The front idler of a belt drive hangs ahead of its bracket, and this piece carries one end of the idler's axle, with 600 N of belt pull acting forward, away from the bracket. Taking the idler's axis as datum, the bracket is an upright 9 mm plate whose front edge stands 15 mm behind and whose inner face must lie in one plane with this piece's, because the 10 mm axle, threaded M6 in its end, is clamped between two such planes; the plate offers M4 threads 27 mm behind the axis, 10 mm above and below it, and 3 mm pin holes in the same column at 23 mm above and below. The idler's rims are 52 mm across, the site is indoors, and 120 pieces are made a year.

To keep the inner faces in one plane, the body is as thick as the bracket plate, 9 mm, and butts against its edge. A 6 mm tab on the outside then laps 22 mm over the plate and takes the screws and pins. A plain lapped bar would shift the clamping face sideways by a plate's thickness.

The pull reaches the tab off its middle: 600 N × 12 mm over a section 64 × 6 mm, less its four holes, gives about 27 MPa, even if the axle gave no help. 6061-T6, milled from flat bar, carries that easily.

The 64 mm height leaves room for two 3 mm pins 46 mm apart, which fix the arm's angle, with the two M4 screws between them. The axle's screw head sinks into an 11 mm counterbore 6.2 mm deep, which ends 3.5 mm short of the tab. The two nose corners are cut off by 16 mm.

The model, in FreeCAD:

```python
"""Arm left: x runs rearward and y upward, with the idler's axis at (-157, 130); the inner face lies at z = 0, and the tab is toward -z."""

import FreeCAD as App
import Part
from FreeCAD import Vector

CLEAR = {2: 2.2, 2.5: 2.7, 3: 3.4, 4: 4.5, 5: 5.5, 6: 6.6}
BASE_FRONT = -142
CHEEK_T = 9
CHEEK_FRONT = BASE_FRONT
FRONT_ROLLER = (-157, 130)
ARM_H, ARM_NOSE, ARM_CORNER, TAB_T, TAB_REAR, TAB_FRONT = 64, -172, 16, 6, -120, -148
ARM_SCREWS = [(-130, FRONT_ROLLER[1] + k * 10) for k in (-1, 1)]
ARM_DOWELS, ARM_DOWEL_D = [(-130, FRONT_ROLLER[1] + k * 23) for k in (-1, 1)], 3
HEAD_BORE_D, AXLE_SUNK = 11, 6.2


def plain_holes(shape, z, points, d, depth):
    holes = [Part.makeCylinder(d / 2, depth, Vector(x, y, z - depth)) for x, y in points]
    return shape.cut(holes)


def arm_outline(rear=CHEEK_FRONT):
    low = FRONT_ROLLER[1] - ARM_H / 2
    high = FRONT_ROLLER[1] + ARM_H / 2
    points = [
        Vector(ARM_NOSE + ARM_CORNER, low, 0),
        Vector(rear, low, 0),
        Vector(rear, high, 0),
        Vector(ARM_NOSE + ARM_CORNER, high, 0),
        Vector(ARM_NOSE, high - ARM_CORNER, 0),
        Vector(ARM_NOSE, low + ARM_CORNER, 0),
    ]
    return Part.Face(Part.makePolygon(points + points[:1]))


def make_arm_right():
    cheek = arm_outline().extrude(Vector(0, 0, CHEEK_T))
    tab = Part.makeBox(TAB_REAR - TAB_FRONT, ARM_H, TAB_T,
                       Vector(TAB_FRONT, FRONT_ROLLER[1] - ARM_H / 2, CHEEK_T))
    arm = cheek.fuse(tab).removeSplitter()
    arm = plain_holes(arm, CHEEK_T, [FRONT_ROLLER], CLEAR[6], CHEEK_T)
    arm = plain_holes(arm, CHEEK_T, [FRONT_ROLLER], HEAD_BORE_D, AXLE_SUNK)
    arm = plain_holes(arm, CHEEK_T + TAB_T, ARM_SCREWS, CLEAR[4], TAB_T)
    arm = plain_holes(arm, CHEEK_T + TAB_T, ARM_DOWELS, ARM_DOWEL_D, TAB_T)
    return arm


result = make_arm_right().mirror(Vector(0, 0, 0), Vector(0, 0, 1))
Part.show(result)
```
